An oil dashpot brakes a breaker's drive bar over its last 5.5 mm. This part closes the cylinder, guides the piston rod and finally stops the bar. Distances are from the cylinder's mouth.

- The cylinder is steel, 30 mm outside, with an internal thread M24 x 1.5, 10 mm deep. A copper ring, 29 mm outside and 2 mm thick, seals the mouth.
- The steel rod is 7.95 mm across. At rest its end stands 5.5 mm proud of the stop face.
- The stop face lies 11 mm outside the mouth. The bar's end, 10 x 20 mm, strikes it, and slides 1.4 mm across the rod's tip while pushing it in.
- At rest a spring holds the piston's back against this part, 18 mm inside.
- Two foam rings, 22 mm outside, 11.5 mm inside and 3 mm thick, must be held behind the piston.
- Thin oil must not leak, from -25 to +40 °C, for 10,000 operations.
- Yearly need: 1,500.

Brass runs well on a steel rod, so the guide needs no separate bush. Thread, sealing face, bore and seal groove are turned in one chucking, which keeps the rod in line with the cylinder.

The bar pushes the rod sideways as it slides across its tip. The 8 mm bore is therefore 29 mm long, more than three times the rod's diameter. A groove 11.2 mm across holds an 8 x 2 mm O-ring. On the rod it is squeezed from 2 to 1.6 mm.

Inside, a 12 mm nose reaches to the piston and is its stop. The foam rings sit on it with 0.5 mm of grip and leave 2 mm to the piston.

Outside, a 30 mm flange, 9 mm thick, takes the bar and passes the blow through the copper ring into the cylinder's wall. Two flats, 27 mm apart, take a spanner. They begin 3 mm above the shoulder, because the 29 mm ring needs a full rim over it.

CAD program (build123d, mm):

```python
"""Dashpot guide. Its flange lies on z = 0, and is the drive bar's stop; its nose is the piston's.

z runs out of the cylinder, whose mouth lies at z = -2, under the copper ring.
"""

from math import dist
from build123d import *

DASHPOT_THREAD = (24, 1.5, 10)
DASHPOT_D = 30
DASHPOT_L = 46
PISTON_Z = 23
PISTON_T = 5
PISTON_ROD_D = 8
GUIDE_T, GUIDE_RIM, GUIDE_NOSE_D, DASHPOT_FLATS, ROD_SEAL = 9, 3, 12, (27, 12), (11.2, 2.6, -7)  # flats: across, and the length of the cylinder's own, not used here; seal's groove: across, wide, middle
SEALING_RING = (29, 24.2, 2)
GUIDE_Z, GUIDE_LOW = DASHPOT_L + SEALING_RING[2], DASHPOT_L - DASHPOT_THREAD[2]
CUT = Mode.SUBTRACT
ON_FLOOR = (Align.CENTER, Align.CENTER, Align.MIN)


def outline(*points):
    """A closed outline through (u, v) or (u, v, corner radius)."""
    with BuildSketch() as sketch:
        Polygon(*[p[:2] for p in points], align=None)
        for r in sorted({p[2] for p in points if len(p) > 2}):
            fillet([v for v in sketch.vertices() if any(p[2:] == (r,) and dist(p[:2], (v.X, v.Y)) < 0.001 for p in points)], r)
    return sketch.sketch


def spin(*points, mode=Mode.ADD):
    """Revolves an outline of (r, z) about z."""
    revolve(Plane.XZ * outline(*points), Axis.Z, mode=mode)


def rod(d, z0, z1, mode=Mode.ADD):
    with Locations((0, 0, min(z0, z1))):
        Cylinder(d / 2, abs(z1 - z0), align=ON_FLOOR, mode=mode)


def bore(d, z0, z1):
    rod(d, z0, z1, CUT)


def block(xs, ys, zs, mode=Mode.ADD):
    with Locations((sum(xs) / 2, sum(ys) / 2, sum(zs) / 2)):
        Box(*(abs(b - a) for a, b in (xs, ys, zs)), mode=mode)


def groove(d, z0, z1):
    spin((d / 2, z0), (d / 2 + 3, z0), (d / 2 + 3, z1), (d / 2, z1), mode=CUT)


def flats(across, z0, z1):
    """Two flats, square to y."""
    for s in (-1, 1):
        block((-30, 30), (s * across / 2, s * 30), (z0, z1), CUT)


def break_ends(part, size=0.5):
    """Chamfers the outer rims at both ends of a turned piece."""
    rims = part.edges().filter_by(GeomType.CIRCLE).group_by(Axis.Z)
    chamfer([row.sort_by(SortBy.RADIUS)[-1] for row in (rims[0], rims[-1])], size)


(d, pitch, _), (seal, wide, middle) = DASHPOT_THREAD, ROD_SEAL
low, nose = GUIDE_LOW - GUIDE_Z, PISTON_Z + PISTON_T - GUIDE_Z
with BuildPart() as part:
    spin((0, low), (d / 2 - 1, low), (d / 2, low + 1), (d / 2, 0), (0, 0))
    groove(d - 2.3, -2 * pitch, 0)  # thread relief
    rod(DASHPOT_D, 0, GUIDE_T)
    rod(GUIDE_NOSE_D, nose, low)
    break_ends(part)
    bore(PISTON_ROD_D, nose, GUIDE_T)
    bore(seal, middle - wide / 2, middle + wide / 2)  # O-ring 8 x 2
    flats(DASHPOT_FLATS[0], GUIDE_RIM, GUIDE_T)

result = part.part
```
